- Holds a pressure gauge facing the operator, beside the upright of a test station.
- Datum: outer side face of a vertical plate, 15.9 mm thick, that runs front to back. It has two M5 threads, 22 mm apart one above the other.
- The gauge's axis points forward, 56 mm out from the datum, level with the middle of the threads. Its flange bears 28 mm in front of them.
- Gauge: 63 mm case, 80 mm front flange with three M3 clearance holes on a 72 mm circle, and a pipe connection at the back.
- Room: 120 mm out from the datum, 60 mm above and below the axis.
- A passing hand may knock the outer edge with 50 N.
- 30 a year, indoors.

The gauge faces forward but its support faces sideways, so an L with one bend joins them. I laser-cut and fold it from 4.76 mm steel. That thickness gives the three M3 threads over one and a half diameters, and no nuts are needed behind the flange.

The front leg is 106 wide and 96 high, with a 64 mm hole for the case. It shows 8 mm of plate above and below the 80 mm flange. The side leg is 40 deep, with two 5.5 mm holes 28 mm behind the front face.

The weakest section is across the big hole, where 29 mm of width is left after the top M3 hole. A 50 N knock at the edge, 50 mm away, gives 2,500 / (29 x 4.76² / 6) = 23 MPa. Powder coat finishes it, with the threads masked.

A passing hand can cut itself on an outer edge that is left as the laser cuts it, sharp and with two square corners. So I round those corners to 5 mm and chamfer the outline of both legs 0.3 mm on both faces, all but the side leg's rear end, ahead of the coat.

The part in build123d (millimetres):

```python
"""Gauge bracket."""

import math
from build123d import *

X, Y, Z = Vector(1, 0, 0), Vector(0, 1, 0), Vector(0, 0, 1)
HERE = [(0, 0, 0)]
SIDES = (-1, 1)
T48 = 4.76
T159 = 15.88
EDGE_BREAK = 0.3  # chamfer on the cut edges that a hand meets
CLEAR = {3: 3.4, 4: 4.5, 5: 5.5, 6: 6.6, 8: 9, 10: 11}
GUSSET_X = 122
FLANK_X = GUSSET_X + T159 / 2
GAUGE_X = 186
GAUGE_PLATE_H = 96
GAUGE_D = 63
GAUGE_SCREWS = [(36 * math.cos(math.radians(a)), 36 * math.sin(math.radians(a))) for a in (90, 210, 330)]
INSTRUMENT_SCREW_Y = 28
INSTRUMENT_SCREW_Z = 11
INSTRUMENT_SECTION = [(0, 40), (0, 0), (106, 0)]


def aim(point, way, x=None):
    """A place at point whose z runs along way."""
    way = Vector(way)
    return Plane(Vector(point), x_dir=x or (Y if abs(way.X) > 0.9 else X), z_dir=way).location


def shifted(points, by):
    return [Vector(p) + Vector(by) for p in points]


def boss(d, length, points=HERE, way=Z, mode=Mode.ADD):
    with Locations(*[aim(p, way) for p in points]):
        Cylinder(d / 2, length, align=(Align.CENTER, Align.CENTER, Align.MIN), mode=mode)


def drill(d, depth, points=HERE, way=Z, blind=False):
    """Holes from points along way; a blind one ends in the drill's point."""
    boss(d, depth, points, way, Mode.SUBTRACT)
    if blind:
        sink(d, 0, 0.3 * d, shifted(points, way * depth), way)


def sink(wide, narrow, depth, points, way):
    with Locations(*[aim(p, way) for p in points]):
        Cone(wide / 2, narrow / 2, depth, align=(Align.CENTER, Align.CENTER, Align.MIN), mode=Mode.SUBTRACT)


def prism(corners, amount, plane=Plane.XY, mode=Mode.ADD):
    """An outline, extruded along the plane's normal; a corner's third number is its radius."""
    with BuildSketch(plane) as face:
        Polygon(*[c[:2] for c in corners], align=None)
        for u, v, radius in (c for c in corners if len(c) == 3):
            fillet(face.vertices().sort_by_distance((u, v, 0))[0], radius)
    extrude(face.sketch, amount, dir=plane.z_dir, mode=mode)


def folded(section, t, width, plane):
    """Sheet that lies to the left of a line of square bends, with an inside radius of one thickness."""
    points = [Vector(p) for p in section]
    lefts = [Z.cross((b - a).normalized()) for a, b in zip(points, points[1:])]
    near, far = [section[0]], [tuple(points[0] + lefts[0] * t)[:2]]
    for p, a, b in zip(points[1:], lefts, lefts[1:]):
        outside = a.cross(b).Z > 0
        near.append((p.X, p.Y, 2 * t if outside else t))
        far.append((*tuple(p + (a + b) * t)[:2], t if outside else 2 * t))
    prism([*near, section[-1], tuple(points[-1] + lefts[-1] * t)[:2], *far[::-1]], width, plane)


def instrument_screws(x, y, z):
    return [(x, y + INSTRUMENT_SCREW_Y, z + s * INSTRUMENT_SCREW_Z) for s in SIDES]


def instrument_bracket(height):
    folded(INSTRUMENT_SECTION, T48, height, Plane.XY.offset(-height / 2))
    drill(CLEAR[5], T48, instrument_screws(0, 0, 0), X)


with BuildPart() as bracket:
    instrument_bracket(GAUGE_PLATE_H)
    drill(GAUGE_D + 1, T48, [(GAUGE_X - FLANK_X, 0, 0)], Y)
    drill(3, T48, [(GAUGE_X - FLANK_X + u, 0, v) for u, v in GAUGE_SCREWS], Y)
    fillet(bracket.edges().filter_by(Axis.Y).group_by(Axis.X)[-1], 5)  # outer corners, which a passing hand may knock
    chamfer(bracket.edges().filter_by(Axis.Z).group_by(Axis.X)[-1], EDGE_BREAK)  # runs on round the corners and along the outline

result = bracket.part
```
